A servo turns a camera mount through one pair of gears; this is the small one, on the servo. Datum: the shoulder under the servo's spline.

- The spline has 24 teeth, 5.76 mm over the tips and 5.3 mm at the roots, and is 3.3 mm long.
- A 2.6 × 8 mm screw, its head 4.9 mm across and 2.1 mm high, goes into the spline's end. It should enter by 5 mm or more.
- The large gear has 72 teeth of module 0.8, 20°, with a profile shift of +0.3. It lies 38.4 mm away and spans 0.25 to 9.78 mm above the datum. The ratio is 3:1.
- A turning floor passes 9.78 mm above the datum.
- Stall torque 1.29 N·m; no oil, some dust.
- 100 a year.

A ratio of 3:1 against 72 teeth gives 24. The centres are the standard ones for 96 teeth of module 0.8, so the pinion takes a shift of -0.3 to match the gear's +0.3. With 24 teeth, undercut would begin only near -0.4.

The teeth are 9 mm long. That meshes 8.75 mm of the gear and stays 0.78 mm under the floor. Stall puts 1.29 N·m / 9.6 mm = 134 N on them, which brass bears.

The blank is turned from C360, the socket broached and the teeth hobbed. The socket has 0.04 mm of play on the spline. Beyond it lies 1 mm of room for the broach's chips, then a 1.25 mm web under the screw's head. The screw so enters the output by 5.75 mm, and its head sits in a recess below the end face.

The model, in build123d:

```python
"""Pan pinion."""

from math import acos, cos, pi, radians, sin, tan
from build123d import *

ON_BASE = (Align.CENTER, Align.CENTER, Align.MIN)
MODULE, PRESSURE_ANGLE = 0.8, 20
BACKLASH = 0.06  # taken off each gear's teeth
PAN_PINION_TEETH = 24
PAN_SHIFT = 0.3  # plus on the acetal gear, minus on its pinion: 42 MPa in the gear's teeth at stall, 14 at rated torque
SPLINE_TEETH, SPLINE_D, SPLINE_ROOT, SPLINE_L = 24, 5.76, 5.3, 3.3
SPLINE_PLAY = 0.04
HORN_SCREW_HOLE = 2.8
PINION_RECESS_D, PINION_DISH_D, PINION_DISH_ANGLE = 5.5, 8, 120
PINION_HUB_D, SOCKET_MOUTH_D = 9.5, 6.1
CHIP_ROOM, PINION_WEB = 1, 1.25  # past the spline, for the broach's chips; under the screw's head
HORN_SEAT_Z = SPLINE_L + CHIP_ROOM + PINION_WEB
PAN_PINION = dict(teeth=PAN_PINION_TEETH, shift=-PAN_SHIFT, hub=0, face=9)


def tip_diameter(teeth, shift=0):
    return MODULE * (teeth + 2 + 2 * shift)


def gear_outline(teeth, shift=0):
    """Involute spur teeth, the first one on +X."""
    pressure = radians(PRESSURE_ANGLE)
    pitch = MODULE * teeth / 2
    base, tip = pitch * cos(pressure), tip_diameter(teeth, shift) / 2
    root = tip - 2.25 * MODULE
    thickness = MODULE * (pi / 2 + 2 * shift * tan(pressure)) - BACKLASH

    def flank(r, side):
        roll = acos(min(base / r, 1))
        angle = thickness / (2 * pitch) + tan(pressure) - pressure - tan(roll) + roll
        return r * cos(angle), side * r * sin(angle)

    start = max(base, root - 0.1)
    radii = [start + (tip - start) * (k / 4) ** 1.5 for k in range(5)]
    with BuildSketch() as tooth:
        with BuildLine():
            for side in (-1, 1):
                Spline([flank(r, side) for r in radii])
            ThreePointArc(flank(tip, -1), (tip, 0), flank(tip, 1))
            Polyline(flank(start, -1), flank(root - MODULE, -1), flank(root - MODULE, 1), flank(start, 1))
        make_face()
    with BuildSketch() as outline:
        Circle(root)
        with PolarLocations(0, teeth):
            add(tooth.sketch)
    return outline.sketch


def spline_corners(play=0):
    """Corners of the servo spline's section, a tooth on +X."""
    radii = ((SPLINE_D + play) / 2, (SPLINE_ROOT + play) / 2)
    step = pi / SPLINE_TEETH
    return [(radii[k % 2] * cos(k * step), radii[k % 2] * sin(k * step)) for k in range(2 * SPLINE_TEETH)]


def make_pinion(teeth, shift, hub, face):
    """z = 0 is the mouth of the spline socket, and seats on the output's shoulder."""
    top = hub + face
    with BuildPart() as pinion:
        with BuildSketch(Plane.XY.offset(hub)):
            add(gear_outline(teeth, shift))
        extrude(amount=face)
        if hub:
            Cylinder(PINION_HUB_D / 2, hub, align=ON_BASE)
        with BuildSketch():
            Polygon(*spline_corners(SPLINE_PLAY), align=None)
        extrude(amount=SPLINE_L, mode=Mode.SUBTRACT)
        with Locations(-Plane.XY):
            CounterBoreHole(HORN_SCREW_HOLE / 2, SPLINE_ROOT / 2, SPLINE_L + CHIP_ROOM)
            CounterSinkHole(HORN_SCREW_HOLE / 2, SOCKET_MOUTH_D / 2, counter_sink_angle=PINION_DISH_ANGLE)
        with Locations((0, 0, top)):
            CounterBoreHole(HORN_SCREW_HOLE / 2, PINION_RECESS_D / 2, top - HORN_SEAT_Z)
            CounterSinkHole(HORN_SCREW_HOLE / 2, PINION_DISH_D / 2, counter_sink_angle=PINION_DISH_ANGLE)
    return pinion.part


result = make_pinion(**PAN_PINION)
```
